- Holds a stack of pulleys and bearing rings on the end of a small upright shaft, 300 a year.
- The top pulley's face is the datum. Its bore is Ø8, opened to Ø9 at the face, and a keyway beside it reaches 5.1 mm from the axis.
- The shaft ends 0.5 mm below the face and has an M3 thread.
- An M3 cap screw, head Ø5.5, pulls with about 3 kN. The force must go into the pulley, not the shaft.
- The shop stocks stainless and aluminium sheet, 1 to 3 mm thick.

This is a plain disc, Ø14, with a 3.4 mm hole for the M3 screw. The diameter leaves a bearing ring about 2 mm wide beyond the keyway's corner.

Thickness is what matters, since the middle of the disc hangs over the open bore. Between the head's rim at Ø5.5 and the bore's edge at Ø9, 3 kN bends it by about 1.7 N m across a diameter. Over a section of 10.6 x 2 mm that is some 240 MPa, a little over the yield of 304 at the surface, so it may dish slightly into the 0.5 mm gap. In 1 mm sheet the stress would be four times as high and the disc would fold in.

At 2 mm it can be cut from the stainless sheet already in the shop. It is tumbled to take the burr off the bearing face.

The part in FreeCAD (millimetres):

```python
"""End washer."""

import FreeCAD as App
import Part
from FreeCAD import Vector

CLEARANCE = {3: 3.4, 4: 4.5, 5: 5.5, 6: 6.6, 8: 9}
SHEET = 2
END_WASHER = 14

washer = Part.makeCylinder(END_WASHER / 2, SHEET)
washer = washer.cut(Part.makeCylinder(CLEARANCE[3] / 2, SHEET))

result = washer
Part.show(result)
```
